- The dark face window of a toy robot, through which it sees and signals by infrared. It also has to hold the electronics in place.
- Datum: head centre; x left, y back, z up. Positions are (x, z).
- Head: a hood with a spherical inside, R55.1 about y = 17. Its opening is 66.6 x 40 mm with round ends, centred at z = -0.4.
- Two eye lenses, flush with the face, about 14 x 19.5 mm, around (15, 2) and (-15, 2).
- Push button: 9.8 mm wide at z = 18, 8.2 mm at z = 11.1. Its flange lies 0.35 mm behind the window, clear of the light baffle. It must move freely.
- Infrared emitters behind it at x = 9.9 and 19 on both sides, z = -14.5; receiver at (0, -9).
- Circuit board: front face at y = -22.6, 1.2 mm thick, with holes for ST2.2 x 6.5 screws at (20, 14.4) and (-20, 14.4). Ledges in the head stand behind its left and right ends.
- Light baffle: stands on the board and ends 0.02 mm behind the window. Around each board screw it has a sleeve, 4.8 mm wide inside at the board and 4.7 mm at its front.
- Children's fingers press on it. 100,000 a year.

The window must look dark, pass infrared and stand fingers. Polycarbonate smoked with a dye that passes infrared does all three (carbon black would block it), and injection moulding gives its curve and its bosses in one shot.

It is a 1.4 mm shell with an outer radius of 55 mm, so it lies 0.1 mm behind the hood. Its edge reaches 1 mm past the opening all round, and the hood keeps it from falling out. The gate is hidden there too.

Two bosses, about 8 mm long, reach back to the board. With 1.2 mm of board under the head, a 6.5 mm screw has 5.3 mm of thread in a 7.2 mm pilot. The bosses stand on the board and take the pull of the screws. So whatever lies between visor and board is meant to be kept in place with a little play, not clamped. The baffle's 0.02 mm is less than mouldings vary, though, so some baffles will be pinched. The button stays free even then: its flange has 0.35 mm to the window, and the baffle doesn't press on it.

The eye windows leave 0.1 mm around the lenses, and the button's window 0.15 mm, because the button moves. Over each emitter lies a shallow round dimple, 0.3 mm deep, which marks it on the face and leaves 1.1 mm of wall.

The part in CadQuery (millimetres):

```python
"""Visor. Passes infrared; a dimple lies over each emitter. The board is screwed to its two bosses, and holds the face together."""

import math
import cadquery as cq

DRAFT = 1.0
PLAY = 0.1  # a side, in running fits
PILOT_D = 1.75
BOSS_D = 4.4
FACE_Y, VISOR_R, VISOR_T = 17, 55, 1.4  # centre and radius of the visor's sphere
OPENING_X, OPENING_R, OPENING_Z = 13.3, 20, -0.4
EYE = [(7.8, 2), (8.4, 8), (10.6, 10.9), (14.5, 11.6), (18.3, 10.6), (21, 6.8), (22, 2), (21, -2.8), (18.3, -6.8), (14.5, -7.9), (10.6, -7.1), (8.4, -4)]
EYE_LAMP = (15, 2)
EMITTERS = [(x, -14.5) for x in (-19, -9.9, 9.9, 19)]
BUTTON_TOP = 18
BUTTON_FOOT = 11.1
BUTTON_TOP_W = 9.8
BUTTON_FOOT_W = 8.2
BOARD_Y = -21.4
BOARD_T = 1.2
BOARD_SCREWS = [(-20, 14.4), (20, 14.4)]


def slope(angle):
    return math.tan(math.radians(angle))


BOARD_FRONT = BOARD_Y - BOARD_T


def front(y):
    """Sketch plane for (x, z); lengths count forward, along -y."""
    return cq.Workplane("XZ", origin=(0, y, 0))


def peg(y, at, d, length, draft=DRAFT):
    """A boss, pin or cored hole that starts on a plane at diameter d."""
    x, z = at
    cone = cq.Solid.makeCone(
        d / 2,
        d / 2 - abs(length) * slope(draft),
        abs(length),
        cq.Vector(x, y, z),
        cq.Vector(0, -math.copysign(1, length), 0),
    )
    return cq.Workplane(obj=cone)


def pilot(y, at, length):
    """The tapered hole in which a tapping screw cuts its thread."""
    hole = peg(y, at, PILOT_D + abs(length) * slope(DRAFT), length)
    return hole.union(peg(y, at, PILOT_D + 0.5, math.copysign(0.3, length), 45))


def face_ball(radius):
    return cq.Workplane("XY", origin=(0, FACE_Y, 0)).sphere(radius)


def eye(way, more=0):
    centre = cq.Vector(*EYE_LAMP)
    points = [cq.Vector(*p) + (cq.Vector(*p) - centre).normalized() * more for p in EYE]
    return (
        front(-20)
        .spline([(way * p.x, p.y) for p in points[::-way]], periodic=True, makeWire=True)
        .extrude(25)
    )


def button_outline(more):
    top, foot = BUTTON_TOP_W / 2 + more, BUTTON_FOOT_W / 2 + more
    return (
        front(-20)
        .polyline([(-top, BUTTON_TOP + more), (-foot, BUTTON_FOOT - more), (foot, BUTTON_FOOT - more), (top, BUTTON_TOP + more)])
        .close()
        .extrude(25)
        .edges("|Y")
        .edges("<Z")
        .fillet(2 + more)
    )


def on_visor(x, z, radius=VISOR_R):
    return x, FACE_Y - math.sqrt(radius**2 - x**2 - z**2), z


def outline(more):
    return (
        front(-20)
        .center(0, OPENING_Z)
        .slot2D(2 * (OPENING_X + OPENING_R + more), 2 * (OPENING_R + more))
        .extrude(25)
    )


# round its rim
groove = outline(-0.1).cut(outline(-0.9)).cut(face_ball(VISOR_R - 0.35))

visor = (
    face_ball(VISOR_R)
    .intersect(outline(1))
    .cut(face_ball(VISOR_R - VISOR_T))
    .cut(groove)
)
for window in (eye(-1, PLAY), eye(1, PLAY), button_outline(1.5 * PLAY)):
    visor = visor.cut(window)
for x, z in EMITTERS:
    point = cq.Vector(*on_visor(x, z))
    out = (point - cq.Vector(0, FACE_Y, 0)).normalized()
    visor = visor.cut(cq.Workplane("XY", origin=(point + out * 5.7).toTuple()).sphere(6))
for at in BOARD_SCREWS:
    boss = peg(BOARD_FRONT - 11, at, BOSS_D + 0.2, -11, 0.5)
    visor = visor.union(boss.intersect(face_ball(VISOR_R - VISOR_T / 2)))
for at in BOARD_SCREWS:
    visor = visor.cut(pilot(BOARD_FRONT, at, 7.2))

result = visor
```
